Needed: 800 a year of a very small part for a solenoid valve that works in damper oil. It seats the valve's return spring and stops its plunger. Heights are from the face of the magnet's steel pole.

- Pole: a round pocket, 7.5 mm wide and 8 mm deep, open toward the plunger.
- Plunger: steel, with a flat face 9.8 mm across and a 3 mm hole through it. With the valve shut, its face is at +2.3 mm.
- The plunger must be free to move 1.5 mm toward the pole and must then stop.
- It must let go as soon as the current ends, so it may not touch the pole.
- Spring: 5.5 mm outside, pushing 3 to 9 N. It needs at least 7.5 mm of length with the valve open.
- The magnet pulls up to 16 N.

The plunger may travel 1.5 of its 2.3 mm, so the stop has to stand 0.8 mm above the pole. It also has to be non-magnetic. A steel stop would carry the flux across that gap and hold the plunger after the current ends. Brass does the job and turns easily.

I make it a cup that drops into the pocket: 7.4 mm outside, 0.1 mm under the pocket's width, and 8.8 mm tall. The spring stands inside the 5.8 mm bore and holds the cup down, so it needs no fastening. A 1 mm floor leaves the spring 7.8 mm when the valve is open.

The 0.8 mm wall ends in a flat rim of about 17 mm², outside the plunger's 3 mm hole. Even the full 16 N gives only 1 MPa there.

CAD program (CadQuery, mm):

```python
"""Thimble. Brass, held down by the return spring; its rim stops the plunger short of the pole, so that it can't stick.
Here z = 0 is the cup's underside, on the pocket's floor, 8 mm below the pole's face."""

import cadquery as cq

PLAY = 0.05  # running and slip fits, off the shaft
POLE_H = 8
POCKET_D = 7.5
THIMBLE_BORE, THIMBLE_FLOOR, AIR_GAP = 5.8, 1, 0.8

thimble = (
    cq.Workplane("XY")
    .circle(POCKET_D / 2 - PLAY)
    .extrude(POLE_H + AIR_GAP)
    .faces(">Z")
    .workplane()
    .hole(THIMBLE_BORE, POLE_H + AIR_GAP - THIMBLE_FLOOR)
)

result = thimble
```
